- Sets the tension of a toothed belt by pushing a sliding part sideways. Each robot has three such places.
- Datum: an M4 thread in the arm, upright, with a flat seat round it.
- The part to be pushed starts 8 mm from the thread's axis at mid-travel and must move 2 mm either way. At two places it is a plate 4 mm thick lying on the seat's level; at the third it is a cylinder 32 mm across, which rises 21 mm above the seat.
- Push: up to 90 N at two places, up to 220 N at the third.
- The fitter reaches it only from above, with a spanner, and locks it with the M4 screw, whose head is 7 mm across.
- Set at assembly and when a belt is changed.
- 1,200 a year.

A round disc turned about an off-centre hole gives a fine, stepless push. With a 16 mm disc and the hole 2 mm off centre, the rim lies between 6 and 10 mm from the screw. That is the 8 ± 2 mm asked for, over half a turn.

The lower 4 mm stay round and meet the pushed part. Above them I mill a 10 mm hexagon, centred on the hole and not on the disc, so a spanner turns the cam about its screw. At 220 N the turning torque is at most 220 × 0.002 = 0.44 N m plus friction, easy by hand.

The third place sets the height. The cylinder stands beside the hexagon there, and at the slack end it is 6 mm from the screw's axis while the hexagon's corners reach 5.8 mm, which leaves 0.2 mm for the spanner's ring. A cam 8 mm high would do for the two plates, but here no ring would go on. So the cam is 26 mm high, all of it hexagon above the lower 4 mm. That puts 26 - 21 = 5 mm of hexagon above the cylinder, about the height of an M6 nut, which takes the same spanner.

All three places get this one cam, so the wrong one can't be fitted. Headroom is least at the lift motor, where the top cover's inside is 28 mm above the seat. The cam leaves 2 mm there, but a screw head on top of it would stand 4 mm higher and hit the cover, so the head is sunk.

The hole is 4.5 mm for the M4. The screw's head sits 8 mm up, at the bottom of an 8 mm bore, so an M4 x 16 has 8 mm of thread in the arm, and its key goes down through the spanner's ring. The bore leaves 1 mm of wall behind the hexagon's flats. Taken as a tube of 10 by 8 mm, that sees about 26 MPa of shear at 3 N m, the screw's full tightening torque, which is little for 6061-T6. The blank is turned and parted from 6061-T6 bar; hexagon, hole and bore are then milled off centre.

CAD program (build123d, mm):

```python
"""Tension cam. A ring spanner turns it about its screw, which then locks it.

The origin is the disc's centre, on the seat; the screw's axis stands at x = -2.
"""

import math
from build123d import *

EDGE = 0.3
CLEAR = {3: 3.4, 4: 4.5, 5: 5.5, 6: 6.6}
UP = (0, 0, 1)


def tan(angle):
    return math.tan(math.radians(angle))


def stepped(z, *steps):
    """A turned contour as (diameter, z), from z upward; each step is a diameter and the z at which it ends."""
    points = []
    for d, end in steps:
        points += [(d, z), (d, end)]
        z = end
    return points


CAM_D, CAM_THROW, CAM_T, CAM_FLATS, CAM_H = 16, 2, 4, 10, 26  # the hexagon rises 5 mm above the 21 mm cylinder at the third place
CAM_SEAT, CAM_SPOT = 8, 8  # height of the screw head's seat, and the bore above it
CAM_BLANK = (stepped(0, (CAM_D, CAM_H)), [])


def outline(contours, edge=EDGE):
    """The half section of a turned piece as (radius, z), counter-clockwise, with its square outer corners chamfered."""
    outside, inside = contours
    ring = [Vector(d / 2, z) for d, z in outside + (inside[::-1] or [(0, outside[-1][1]), (0, outside[0][1])])]
    points = []
    for before, here, after in zip(ring[-1:] + ring, ring, ring[1:] + ring[:1]):
        come, go = (here - before).normalized(), (after - here).normalized()
        points += [here - come * edge, here + go * edge] if here.X and come.cross(go).Z > 0.99 else [here]
    return [(p.X, p.Y) for p in points]


def revolved(points, mode=Mode.ADD):
    with BuildSketch(Plane.XZ) as section:
        Polygon(*points, align=None)
    revolve(section.sketch, axis=Axis.Z, mode=mode)


def hole(points, way, d, depth, mouth=0, point=False):
    """Holes from the points along way; mouth is the diameter of a 90 degree chamfer, and a blind one ends in the drill's point."""
    r, rim = d / 2, max(mouth, d) / 2
    section = [(0, 0), (rim, 0), *([(r, rim - r)] if mouth else []), (r, depth), (0, depth + point * r * tan(20))]
    cutter = Solid.revolve(Face(Wire.make_polygon([(x, 0, z) for x, z in section])), 360, Axis.Z)
    with Locations(*[Plane(p, z_dir=way).location for p in points]):
        add(cutter, mode=Mode.SUBTRACT)


def cam_hexagon():
    with BuildSketch() as section:
        with Locations((-CAM_THROW, 0)):
            RegularPolygon(CAM_FLATS / 2, 6, major_radius=False, rotation=30)
    return section.sketch


with BuildPart() as cam:
    revolved(outline(CAM_BLANK))
    with BuildSketch(Plane.XY.offset(CAM_T)):
        Circle(CAM_D)
        add(cam_hexagon(), mode=Mode.SUBTRACT)
    extrude(amount=CAM_H, mode=Mode.SUBTRACT)
    hole([(-CAM_THROW, 0, 0)], UP, CLEAR[4], CAM_H)
    hole([(-CAM_THROW, 0, CAM_SEAT)], UP, CAM_SPOT, CAM_H - CAM_SEAT)

result = cam.part
```
